The power board at a drone's tail needs a removable cover against rain and spray. Two satellite antennas stand on it.

Datum: midway between the rear hinge pins; x across, y rearward, z up. The whole frame here leans back 10.6°.
- Frame member: y = 4 to 38, z = ±37. Its front has four M5 threads at x = ±91 and ±119, z = 30, facing forward at y = -4.7.
- Lower cover: meets this one at z = -37, with screws coming up at (±84, 188.5) and (±180.5, 100).
- Board and posts: x = ±100, back to y = 100, up to z = 58.
- Antennas: M8 studs at (±152, 34, 87), 37 mm feet; they must stand truly upright.
- Battery plug: comes down within x = ±70, as far back as y = 36.
- An arm harness leaves at each side, near y = 55, z = 8.
- Full sun; 30,000 a year.

The cover lives in full sun and carries antennas, so it must keep its shape there, which ASA does. At this volume a moulding with a 2.5 mm wall pays for its tool.

The antennas need a level seat while the frame leans, so each stands on its own raised pad, 43 mm across and turned back by 10.6°. A 9.5 mm hole takes the stud.

Four ribbed tabs reach over the frame member and down its front, where the M5 screws enter from the battery's bay. The ribs stiffen the tabs, which would otherwise be flat strips. Their holes are drilled, because they lie across the mould's opening.

A notch 146 mm wide clears the battery's plug, and a cut-out in each side passes the arm's harness. Four lugs at the lower rim take thread-forming screws from below. With these openings the hood sheds splashes but does not seal, so the board needs its own coating.

CAD program (CadQuery, mm):

```python
"""Rear hood."""

from math import radians, tan
import cadquery as cq

ARM_LENGTH = 763  # from the fold to the rotor axis
POD_AT = (815, -722, 590)  # right-hand rear pod
ARM_SWEEP = -38  # from the x axis
ARM_RISE = -1.8
FOLD_SKEW = 12  # of the hinge pins, about the tube: front arms fold down, rear arms up
FOLD_PIN = (0, -18, 0)  # in the arm: x along the tube, y toward the latch
DRAFT = 1
X, Y, Z = cq.Vector(1, 0, 0), cq.Vector(0, 1, 0), cq.Vector(0, 0, 1)
SIDES = (1, -1)


def level(z):
    return cq.Plane((0, 0, z), (1, 0, 0), (0, 0, 1))


def symmetric(half):
    """An outline from its half at positive x."""
    return half + [(-x, y) for x, y in reversed(half)]


def pad(x, points, length):
    """An outline of (y, z) corners, extruded from x."""
    return cq.Workplane("YZ", origin=(x, 0, 0)).polyline(points).close().extrude(length)


def block(x0, x1, y0, y1, z0, z1, taper, r=0):
    """A block that narrows by taper degrees from z0 to z1."""
    sketch = cq.Sketch().rect(abs(x1 - x0), abs(y1 - y0))
    if r:
        sketch = sketch.vertices().fillet(r).reset()
    foot = cq.Plane(((x0 + x1) / 2, (y0 + y1) / 2, z0), (1, 0, 0), (0, 0, z1 - z0))
    return cq.Workplane(foot).placeSketch(sketch).extrude(abs(z1 - z0), taper=taper)


def boss(at, d, height, taper):
    """A round boss that stands on a point."""
    top = d / 2 - height * tan(radians(taper))
    return cq.Solid.makeCone(d / 2, top, height, cq.Vector(at), Z)


def facets(plane, points, lean=0):
    """The planes through the sides of a convex outline, facing out, and leaning in along the plane's normal."""
    corners = [plane.toWorldCoords(p) for p in points]
    middle = sum(corners, cq.Vector(0, 0, 0)) * (1 / len(corners))
    planes = []
    for a, b in zip(corners, corners[1:] + corners[:1]):
        out = (b - a).cross(plane.zDir).normalized()
        out = out if out.dot(a - middle) > 0 else out * -1
        planes.append(cq.Plane(a, normal=out + plane.zDir * tan(radians(lean))))
    return planes


def faceted(planes, r, inset=0):
    """The body behind all the planes, its edges rounded to r; with an inset, the room behind a wall of that thickness."""
    core = cq.Workplane("XY").box(2000, 2000, 2000)
    for plane in planes:
        core = core.cut(cq.Workplane(plane).workplane(offset=-r).rect(9000, 9000).extrude(4000))
    core = core.solids()
    return core.union(core.shell(r - inset))


ORIGIN = (0, 0, 0)
HINGE = (
    cq.Location(POD_AT)
    * cq.Location(ORIGIN, (0, 0, 1), ARM_SWEEP)
    * cq.Location(ORIGIN, (0, 1, 0), -ARM_RISE)
    * cq.Location(ORIGIN, (1, 0, 0), FOLD_SKEW + 180)  # the root lies upside down here
    * cq.Location((-ARM_LENGTH, 0, 0))
    * cq.Location(FOLD_PIN)
    * cq.Location(ORIGIN, (1, 0, 0), 180)
)
HINGE_AT = cq.Vector(HINGE.toTuple()[0])
PIN = cq.Vector((HINGE * cq.Location((0, 0, 1))).toTuple()[0]) - HINGE_AT

# The rear end member of the frame: midway between its hinge pins, y square to both and away from the tank
MEMBER = cq.Plane((0, HINGE_AT.y, HINGE_AT.z), (-1, 0, 0), (0, PIN.y, PIN.z))


def point(at):
    """A point of the standing drone, as the rear member sees it."""
    return MEMBER.toLocalCoords(cq.Vector(at))


def direction(way):
    return point(way) - point(ORIGIN)


def upright(planes):
    """Planes of the standing drone, as the rear member sees them."""
    return [cq.Plane(point(plane.origin), normal=direction(plane.zDir)) for plane in planes]


SCREW_CLEAR = 5.5
TAPPING_PILOT = 2.8
FLANGE_Y = 38
FLANGE_Z = 37
HOOD_SCREWS, HOOD_SEAT = [(side * x, 30) for side in SIDES for x in (91, 119)], -4.7  # on the frame member's front, reached from the battery's bay
PLUG_Y = -258
SHELL_WALL = 2.5

TAIL_SEAM, VALLEY_Z = -FLANGE_Z, 680
TAIL_PLAN = symmetric([(177, -8), (177, 112), (122, 185)])
TAIL_EARS = [(side * x, y) for side in SIDES for x, y in ((84, 188.5), (180.5, 100))]
ANTENNAS = [cq.Vector(side * 152, -288, 697) for side in SIDES]
PLUG_NOTCH = round(point((0, PLUG_Y - 31, VALLEY_Z)).y)


def rear_hood_body(inset=0):
    """The hood's outside; with its wall as inset, the room under it."""
    main = facets(level(TAIL_SEAM), TAIL_PLAN, 0.7)
    main += upright(facets(cq.Plane.named("YZ"), [(-200, 500), (-200, 684), (-390, 692), (-413, 670), (-437, 500)]))
    main += upright(facets(cq.Plane.named("XZ"), symmetric([(200, 490), (200, 644), (140, 700)])))
    valley = upright(
        [cq.Plane((0, 0, VALLEY_Z), normal=(0, 0, -1))]
        + [cq.Plane((side * 66, 0, VALLEY_Z), normal=(side * 0.6, 0, -1)) for side in SIDES]
    )
    back = cq.Plane((0, -409, 670), (1, 0, 0), (0, 170, -24))  # the valley runs on down the back, between two raised bands
    flute = upright(
        [back]
        + [cq.Plane(back.origin + X * (side * 70), normal=back.zDir + X * (side * 0.6)) for side in SIDES]
    )
    body = faceted(main, 14, inset).cut(faceted(valley, 5, -inset)).cut(faceted(flute, 5, -inset))
    for antenna in ANTENNAS:
        way = direction(Z)
        cone = cq.Solid.makeCone(30.5 - inset, 21.5 - 0.8 * inset, 40 - inset, point(antenna) - way * 40, way)
        bounds = block(inset - 176.7, 176.7 - inset, -5, 120, TAIL_SEAM, TAIL_SEAM + 160, 0.7)
        body = body.union(bounds.intersect(cq.Workplane(obj=cone)))
    return body.cut(cq.Workplane(level(TAIL_SEAM)).rect(3000, 3000).extrude(-2000))


def make_rear_hood():
    outside = rear_hood_body()
    hood = outside.cut(rear_hood_body(SHELL_WALL))
    hood = hood.cut(pad(-200, [(-20, -40), (FLANGE_Y + 4, -40), (FLANGE_Y + 2, FLANGE_Z + 2), (-20, FLANGE_Z + 2)], 400))  # over the member

    for x, z in HOOD_SCREWS:  # a ribbed tab for each screw
        tab = pad(x - 15, [(-9, 100), (-9, z - 8), (HOOD_SEAT - 0.1, z - 8), (HOOD_SEAT + 0.8, 100)], 30)
        for side in SIDES:
            rib = block(x + side * 9 - 2, x + side * 9 + 2, -9, 70, 100, z - 8, 0.55)
            tab = tab.union(
                rib.intersect(pad(x - 14, [(-9, 100), (-9, z - 8), (2, z - 8), (3, FLANGE_Z + 2), (60, 66), (61, 100)], 28))
            )
        hood = hood.union(tab.intersect(outside))
        hood = hood.cut(cq.Workplane("XZ", origin=(x, HOOD_SEAT + 1, z)).circle(SCREW_CLEAR / 2).extrude(5))

    for side in SIDES:  # for the arms' harnesses
        opening = pad(side * 150, [(30, -40), (90, -40), (88, 24), (30, 24)], side * 50)
        hood = hood.cut(opening.edges(cq.selectors.NearestToPointSelector((side * 175, 88, 24))).fillet(10))

    hood = hood.cut(block(-73, 73, -30, PLUG_NOTCH, FLANGE_Z, 100, DRAFT, 6))  # for the battery's plug

    for x, y in TAIL_EARS[::2]:
        hood = hood.union(block(x - 6, x + 6, y - 5, y + 5, TAIL_SEAM, TAIL_SEAM + 11, DRAFT, 1.5))
        hood = hood.union(block(x - 10, x + 10, y - 5.2, y + 4, TAIL_SEAM, TAIL_SEAM + 2.5, DRAFT))
        for side in SIDES:  # a guard on each side of the lug
            hood = hood.union(block(x + side * 9, x + side * 11.5, y - 5.5, y + 4.5, TAIL_SEAM, TAIL_SEAM + 20, DRAFT))

    # Screw lugs outside the seam: the upper ones take the thread
    for x, y in TAIL_EARS:
        hood = hood.union(cq.Workplane(obj=boss((x, y, TAIL_SEAM), 9.5, 11, 2)))
    hood = hood.cut(cq.Workplane(level(TAIL_SEAM)).pushPoints(TAIL_EARS).circle(TAPPING_PILOT / 2).extrude(11))

    for antenna in ANTENNAS:
        hood = hood.cut(cq.Workplane(obj=boss(point(antenna - Z) - Z * 4, 9.5, 8, DRAFT)))
    return hood


result = make_rear_hood()
```
